Once a motor's coils are in, each of the 24 stator slots must be closed toward the bore so that no wire can slip out of the 2 mm mouth or touch bare iron. The slot is already lined; between the liner's legs it is 2.8 mm wide at 24 mm from the motor's axis, where the mouth's lips begin, and 3.6 mm wide at 27 mm. The iron is 80 mm long, the coil heads spread from 3 mm beyond each end, the winding works at 400 V in hot oil and is varnished afterwards, and 36,000 slots are closed each year.

Aramid paper insulates, stands hot oil and takes up varnish, and at 0.25 mm it costs the wire little room. A flat strip would close the mouth but leave a path round its edges, so I fold a channel. Its back, 2.8 mm wide, bridges the mouth with 0.4 mm of overlap on each side. Its two legs run 3 mm up the slot inside the liner, so a wire would have to work its way round both papers to reach iron.

The legs spread with the slot, which keeps the channel from turning over as it is threaded in from the end. Folds have a 0.5 mm outside radius, because a sharp crease would crack the paper.

Length is 86 mm: 3 mm stands out of the iron at each end, up to where the heads spread, and keeps wire off the sharp edge of the last sheet. Blanks are die-cut, then folded.

The model, in build123d:

```python
"""Slot wedge."""

import math
from build123d import *

STACK = 80
SLOTS = 24
TOOTH_W = 3
SLOT_TOP = 24
LINER_T = 0.25
LINER_OUT = 3
WEDGE_LEG = 3


def slot_half(x, inset=0):
    """Half the width of a stator slot between parallel teeth."""
    angle = math.pi / SLOTS
    return x * math.tan(angle) - (TOOTH_W / 2 + inset) / math.cos(angle)


def slot_top(inset=0):
    """The end of a lined slot toward the bore, as far as the wedge's legs reach."""
    top, end, side = SLOT_TOP + inset, SLOT_TOP + WEDGE_LEG, LINER_T + inset
    with BuildSketch() as room:
        Polygon((top, -slot_half(top, side)), (end, -slot_half(end, side)), (end, slot_half(end, side)), (top, slot_half(top, side)), align=None)
        fillet(room.vertices().group_by(Axis.X)[0], 2 * LINER_T - inset)
    return room.face()


room = slot_top

with BuildPart() as channel:
    with BuildSketch(Plane.XY.offset(-LINER_OUT)):
        add(room())
        add(room(LINER_T), mode=Mode.SUBTRACT)
    extrude(amount=STACK + 2 * LINER_OUT)

result = channel.part
```
